When a transplanter pulls a row of plugs, the tray tries to rise with up to 200 N; this bridge over the tray carries the nine 6 mm stainless fingers that keep it down. It rests on two 14 mm pillars, 700 mm apart, with M6 threads in their tops, and from the first pillar's axis the fingers stand in line at 70 mm pitch, from 72 to 632 mm. The plugs are pulled 59 mm ahead of that line, grippers pass with their backs 21 mm ahead of it, fertiliser water drips on the bridge, and 20 are needed a year.

Flat bar already has the right shape, so it is sawn to 730 mm and drilled. Stainless 304 stands the fertiliser and welds to stainless fingers.

The 30 mm width keeps the front edge 15 mm from the line, 6 mm clear of the grippers, and covers the 14 mm pillars. Thickness is 10 mm. Taking the whole 200 N at mid-span gives 35 N m. A finger hole leaves 23.9 mm of width, or 398 mm³, so the stress is 88 MPa. The 59 mm lever also twists each half with 6 N m, about 7 MPa in shear.

Stiffness is the weaker side: the same load bows the bar about 3 mm. The real load is spread over several fingers, so this is an upper bound.

The nine finger holes are 6.1 mm and go right through, so each finger can be set for height before it is welded. Two 6.6 mm holes take the pillars' screws.

CAD program (OpenSCAD, mm):

```openscad
// Hold-down bar.

$fn = 96;

CONVEYOR_X = [-410, 290];
TRAY_CELL = 35;
BED_X = 323;
NOSE_T = 15;
GUIDE = 40;
GUIDE_EDGE = 7;
GUIDE_SCREW_X = -BED_X - NOSE_T + GUIDE_EDGE + 0.5;
TRAY_DATUM = CONVEYOR_X[1] + GUIDE_SCREW_X + GUIDE_EDGE - GUIDE;  // the tray's edge, from which the fingers' places are counted
HOLD_W = 30;
HOLD_T = 10;
HOLD_ROD = 6;
HOLD_RODS = 9;
CLEARANCE = 6.6;  // M6

HOLD_SPAN = CONVEYOR_X[1] - CONVEYOR_X[0];
HOLD_X = [for (k = [0 : HOLD_RODS - 1]) TRAY_DATUM - (2 * k + 1) * TRAY_CELL - CONVEYOR_X[0] - GUIDE_SCREW_X];

eps = 0.01;

// Holes of diameter d through the bar, at each x.
module drill(xs, d) {
    for (x = xs)
        translate([x, 0, -eps])
            cylinder(d = d, h = HOLD_T + 2 * eps);
}

difference() {
    translate([-HOLD_W / 2, -HOLD_W / 2, 0])
        cube([HOLD_SPAN + HOLD_W, HOLD_W, HOLD_T]);
    drill([0, HOLD_SPAN], CLEARANCE);
    drill(HOLD_X, HOLD_ROD + 0.1);
}
```
